Two of these frames hold up a fuel tank and payload rails in a fuselage. Heights are from the underside of the tank's floor, widths from the centreline.

1. The tank, 224 x 164 mm with 25 mm corners, stands on a 1.2 mm floor and must slide through with 4 mm to spare at the sides and top. The floor runs through too; it is 229 mm wide, its edges turned up 26 mm.
2. Two 12 mm square rails pass just under the floor, at 70 mm each side.
3. The shell's inside is 130.4 mm out at height 71. It leans in by 1.3° above and below, and curves in to 120 mm at -56, where the belly is open.
4. A deck lies at 177, its flanges reaching 22 mm down the shell. Above the rear frame it has an opening 180 mm wide.
5. Strips 2 x 40 mm line the shell at height 71.
6. A bracket 80 x 14 mm is bonded at the bottom centre. A unit has two M4 screws at -36, 25 mm each side, and cables pass 76 mm out.
7. Load is 900 N down, through the rails. 80 a year.

The neighbours leave a closed ring with a deep lower part, so a flat profile does the job. It is laser-cut from 3 mm 6061-T6 and bonded in, without tooling.

Below the floor the web is 56 mm deep. It has seats for the rails, open at the top, and, on each side, a 50 x 26 mm window for the cables. The weakest place is at those windows, where a strip 7 mm high remains below. With 450 N on each rail, up to 59 mm from the shell, the web bends with 27 N m. Its upper and lower strips lie 35 mm apart, so each carries about 760 N, or 36 MPa in the lower one. The upper one is 11 mm high under the rail's seat. There the rail also bends it, with about 4 N m, so it sees some 90 MPa. The alloy yields at 275.

The side posts are about 12 mm wide beside the strips and narrow to 8 mm behind the deck's flanges. A bar 8 mm high closes the ring under the deck and gives it a bonding edge. On the rear frame, under the deck's opening, only the outer 34 mm on each side are bonded.

The model, in CadQuery:

```python
"""Tank frame, laid flat: y is up, and the underside of the tank's floor lies at y = -200.7."""

import math
import cadquery as cq

SIDES = (1, -1)
CLEAR = {3: 3.4, 4: 4.5, 5: 5.5, 6: 6.6, 8: 9}  # ISO 273 medium
BOND = 0.15  # bond line
RADIO_SCREWS = 50
THRUST_Z = -130  # thrust line, and the seam of all fuselage shells
SHELL_WALL = 1.6
SHELL_DRAFT = 1.3
HALF_WIDTH = 132
BELLY = (170, 0.47, 0.53)  # height from the seam, flat share of the width, straight share of the height
BAY_RIM_Z = -257
BAY_FLOOR_T = 1.2
FLOOR_BEAM = 12
FLOOR_BEAM_X = 70
PAYLOAD_HUB_Z, CABLE_WINDOW, CABLE_WINDOW_X = -237, (50, 26), 76
FRAME_T = 3
BEND_R = 2
DECK_Z, DECK_T, DECK_FLANGE = -22, 1.5, 22
STRIP = (2, 40)
STRIP_X = 129.9
TANK = (224, 597.5, 164)
TANK_R = 25
TANK_PLAY = 4
TANK_PAD = (150, 30, 12)


def mirrored(half):
    """A closed outline from its +x half."""
    return [*half, *((-x, y) for x, y in reversed(half))]


TANK_Z = DECK_Z - DECK_T - TANK_PAD[2] - TANK[2]
BAY_FLOOR_Z = TANK_Z - BAY_FLOOR_T
LEAN = math.tan(math.radians(SHELL_DRAFT))


def side_at(z):
    return HALF_WIDTH - LEAN * abs(z - THRUST_Z)


DECK_EDGE = side_at(DECK_Z) - SHELL_WALL - BOND


def frame_blank():
    """What fits inside the shells, laid flat: drafted sides, full corners and a flat belly."""
    high, flat, straight = BELLY
    inset = SHELL_WALL + BOND
    foot, bottom = HALF_WIDTH - inset, high - inset
    knee, edge = (foot - LEAN * straight * high, straight * high), (flat * HALF_WIDTH, bottom)
    rise = 0.56 * (bottom - knee[1])
    corner = [knee, (knee[0] - LEAN * rise, knee[1] + rise), (edge[0] + 0.56 * (knee[0] - edge[0]), bottom), edge]
    right = [(x, THRUST_Z - z) for x, z in corner]
    left = [(-x, y) for x, y in reversed(right)]
    return (
        cq.Workplane("XY")
        .moveTo(DECK_EDGE, DECK_Z)
        .lineTo(foot, THRUST_Z)
        .lineTo(*right[0])
        .bezier(right[1:], includeCurrent=True)
        .lineTo(*left[0])
        .bezier(left[1:], includeCurrent=True)
        .lineTo(-foot, THRUST_Z)
        .lineTo(-DECK_EDGE, DECK_Z)
        .close()
        .extrude(FRAME_T)
    )


def tank_window():
    """The way for the tank on its floor."""
    half, top = TANK[0] / 2 + TANK_PLAY, TANK_Z + TANK[2] + TANK_PLAY
    return (
        cq.Workplane("XY")
        .polyline(mirrored([(half, BAY_FLOOR_Z), (half, top)]))
        .close()
        .extrude(FRAME_T)
        .edges("|Z")
        .edges(">Y")
        .fillet(TANK_R)
    )


top, inside = DECK_Z - DECK_T, DECK_EDGE - DECK_T - BEND_R - 0.5
seat = FLOOR_BEAM + 2 * BOND  # seats of the two rails

limits = (
    cq.Workplane("XY")
    .polyline(mirrored([(HALF_WIDTH, BAY_RIM_Z), (HALF_WIDTH, top - DECK_FLANGE), (inside, top - DECK_FLANGE), (inside, top)]))
    .close()
    .extrude(FRAME_T)
)
strip_notches = (
    cq.Workplane("XY")
    .pushPoints([(s * STRIP_X, THRUST_Z) for s in SIDES])
    .rect(2 * (STRIP[0] + 0.1), STRIP[1] + 0.2)
    .extrude(FRAME_T)
)
rail_seats = (
    cq.Workplane("XY")
    .pushPoints([(s * FLOOR_BEAM_X, BAY_FLOOR_Z - FLOOR_BEAM / 2) for s in SIDES])
    .rect(seat, seat)
    .extrude(FRAME_T)
)
cable_windows = (
    cq.Workplane("XY")
    .pushPoints([(s * CABLE_WINDOW_X, PAYLOAD_HUB_Z) for s in SIDES])
    .rect(*CABLE_WINDOW)
    .extrude(FRAME_T)
    .edges("|Z")
    .fillet(10)
)
unit_feet = (
    cq.Workplane("XY")
    .pushPoints([(s * RADIO_SCREWS / 2, PAYLOAD_HUB_Z) for s in SIDES])
    .circle(CLEAR[4] / 2)
    .extrude(FRAME_T)
)

result = (
    frame_blank()
    .intersect(limits)
    .cut(strip_notches)
    .cut(tank_window())
    .cut(rail_seats)
    .cut(cable_windows)
    .cut(unit_feet)
)
```
